- Job: one finger of an air gripper that pulls 2 to 4 mm plastic sprues from a mould. A right and a left are needed, 3,000 a year in all.
- Datum: pivot axis, jaw closed; x outward, y toward the tail.
- Pivot: 2 m6 dowel, in a slot 4.11 mm wide.
- Drive: a flat piston face, 8 mm across, axis at y 11.8. It stands at x 1.6 when closed and pushes outward with 30 N. Opening swings the tail 12.5° inward, into the piston's bore.
- Stops: flat lands meet the inner side 1.8 mm from the pivot, from 5.5 mm behind it (leaning 27°) and 5.3 to 6.6 mm ahead (leaning 29°).
- Return: a 0.9 mm spring leg, pressed in sideways, bears on the forward inner side with up to 0.09 N m.
- Grip: 15 N at y -15.4. The opposite jaw meets it at x -6.3. Reach at least 23 mm ahead of the pivot.
- Sprues may be marked. Keep it light.

Left and right differ only by being turned over, so I make the jaw symmetrical through its thickness and need one part. It is milled from 7075-T6 flat bar and hard anodised, 4 mm thick to run in the slot. The pivot hole is reamed to 2.055 mm before anodising: a 0.025 mm hard coat, half of which grows outward, narrows it to 2.03 mm, a running fit on the dowel. Reamed to 2.03 mm, it would end at 2.005 mm and could jam, as the dowel may measure 2.008 mm.

The tail ends in a 3 mm round centred at y 11.6, which rolls near the middle of the piston's face. Ahead of it the tail thins to about 1.6 mm, where 30 N × 3.1 mm gives some 55 MPa, far below yield.

The two inner faces follow the stops. The forward one is also the spring's seat, and a chamfer on both its edges takes the leg over as it is pressed in.

Since marks are allowed, the grip face has pyramids from crossed 90° grooves, 0.43 mm deep at 0.96 mm pitch, in four rows. The tip lies 24.4 mm from the pivot. The outer edge tapers by 17.8°, and three holes take out another 0.2 g.

The model, in CadQuery:

```python
"""Jaw. One piece serves both sides: the left jaw is the right one turned over."""

from math import cos, radians, sin, tan
import cadquery as cq

BODY_W = 20
EDGE_BREAK = 0.1
PIVOT_X = 6.3
PIN_SEAT_D = 2  # H7
COAT = 0.025  # hard anodising; half grows outward, so a diameter changes by as much
PIVOT_HOLE_D = PIN_SEAT_D + 0.03 + COAT  # reamed size; a greased running fit once anodised
PIN_LEAD_IN = 0.15
JAW_T = 4
JAW_L = 24.4  # pivot to tip
JAW_BACK = 3.9  # pivot to the outer face of the tail
JAW_TAPER = 17.8
TIP_R = 1.3
GRIP_X = 0.03 - PIVOT_X  # the crests of the teeth
JAW_HOLES = [(-2.9, -10.9, 3.5), (-3.4, -15.3, 2.5), (-3.9, -19.2, 2)]  # x, y, diameter
TAIL_CHAMFER = 0.35
TAIL_L, TAIL_R = 13.5, 0.5
HEEL_X, HEEL_Y, HEEL_R = 4.6, 11.6, 3  # the round that rolls on the middle of the piston's face
JAW_WAIST = 1.8  # pivot to both inner faces
TAIL_FACE_ANGLE, SEAT_FACE_ANGLE = 27, 29  # lean of the inner face of the tail, and of the spring's seat
SEAT_LEAD, SEAT_LEAD_SPAN = 0.4, (-6, -3)  # the chamfer that takes over the spring's leg, and its ends along the seat
INNER_R = 2  # hollow corners of the outline
TEETH, TOOTH_PITCH, TOOTH_DEPTH = 18, 0.96, 0.43
FIRST_GROOVE_Y = -JAW_L - 0.15
TOOTH_ROWS = 4
EDGE_GROOVE_DEPTH = 0.2


def polar(r, angle):
    return cq.Vector(r * cos(radians(angle)), r * sin(radians(angle)))


def on_face(angle, along, out=0):
    """A point of the jaw's inner face that leans by that angle, so far from the pivot toward the tail, and so far off the face."""
    return polar(-JAW_WAIST - out, -angle) + polar(along, 90 - angle)


def on_flank(distance, angle, y):
    """The point at y of a line that passes the origin at that distance and leans outward by that angle."""
    return cq.Vector((distance + y * sin(radians(angle))) / cos(radians(angle)), y)


CROSS_GROOVES = [FIRST_GROOVE_Y + i * TOOTH_PITCH for i in range(TEETH)]
LONG_GROOVES = [(JAW_T * (i / TOOTH_ROWS - 0.5), TOOTH_DEPTH if 0 < i < TOOTH_ROWS else EDGE_GROOVE_DEPTH) for i in range(TOOTH_ROWS + 1)]  # z, depth


def jaw_outline():
    tip = cq.Vector(JAW_BACK - JAW_L * tan(radians(JAW_TAPER)), -JAW_L)
    root = cq.Vector(GRIP_X, (GRIP_X * cos(radians(SEAT_FACE_ANGLE)) + JAW_WAIST) / sin(radians(SEAT_FACE_ANGLE)))
    waist = on_face(SEAT_FACE_ANGLE, JAW_WAIST * tan(radians(TAIL_FACE_ANGLE - SEAT_FACE_ANGLE) / 2))
    points = [
        cq.Vector(GRIP_X, -JAW_L),
        tip,
        cq.Vector(JAW_BACK, 0),
        cq.Vector(JAW_BACK, HEEL_Y),
        on_flank(-JAW_WAIST, TAIL_FACE_ANGLE, HEEL_Y),
        waist,
        root,
    ]
    outline = (
        cq.Sketch()
        .face(cq.Wire.makePolygon(points, close=True))
        .push([(HEEL_X, HEEL_Y)])
        .circle(HEEL_R)
        .reset()
        .push([(JAW_BACK - BODY_W / 2, TAIL_L - 1.5 * JAW_L)])
        .rect(BODY_W, 3 * JAW_L, mode="i")
        .reset()
        .clean()
    )
    heel_root = on_flank(-JAW_WAIST, TAIL_FACE_ANGLE, HEEL_Y - HEEL_R / 2)
    for point, radius in ((tip, TIP_R), (waist, INNER_R), (heel_root, INNER_R)):
        outline = outline.vertices(cq.selectors.NearestToPointSelector(point.toTuple())).fillet(radius).reset()
    return outline.vertices(">Y").fillet(TAIL_R).reset()


jaw = cq.Workplane("XY", origin=(0, 0, -JAW_T / 2)).placeSketch(jaw_outline()).extrude(JAW_T)

# Pivot and lightening holes
for x, y, d, lead in [(0, 0, PIVOT_HOLE_D, PIN_LEAD_IN), *[(*hole, EDGE_BREAK) for hole in JAW_HOLES]]:
    jaw = (
        jaw.faces(">Z")
        .workplane(origin=(0, 0, 0))
        .pushPoints([(x, y)])
        .hole(d)
        .edges("%CIRCLE")
        .filter(lambda e: abs(e.radius() - d / 2) < 1e-5)
        .chamfer(lead)
    )

# Chamfers along the tail, which run out past the corner of the back
jaw = jaw.cut(
    cq.Workplane("XZ")
    .pushPoints([(JAW_BACK, JAW_T / 2), (JAW_BACK, -JAW_T / 2)])
    .polygon(4, 2 * TAIL_CHAMFER)
    .extrude(JAW_L, both=True)
)

# Lead-in for the spring's leg on both edges of its seat
span = SEAT_LEAD_SPAN[1] - SEAT_LEAD_SPAN[0]
middle = on_face(SEAT_FACE_ANGLE, sum(SEAT_LEAD_SPAN) / 2, SEAT_LEAD)
seat_lead = (
    cq.Workplane("XY", origin=(middle.x, middle.y, -JAW_T / 2))
    .slot2D(span + 4 * SEAT_LEAD, 4 * SEAT_LEAD, 90 - SEAT_FACE_ANGLE)
    .workplane(offset=1.5 * SEAT_LEAD)
    .slot2D(span + SEAT_LEAD, SEAT_LEAD, 90 - SEAT_FACE_ANGLE)
    .loft(ruled=True)
)
jaw = jaw.cut(seat_lead).cut(seat_lead.mirror("XY"))

# Pyramid teeth: crossed 90 degree grooves
jaw = jaw.cut(
    cq.Workplane("XY")
    .pushPoints([(GRIP_X, y) for y in CROSS_GROOVES])
    .polygon(4, 2 * TOOTH_DEPTH)
    .extrude(JAW_T, both=True)
)
for z, depth in LONG_GROOVES:
    jaw = jaw.cut(cq.Workplane("XZ").pushPoints([(GRIP_X, z)]).polygon(4, 2 * depth).extrude(JAW_L))

result = jaw
```
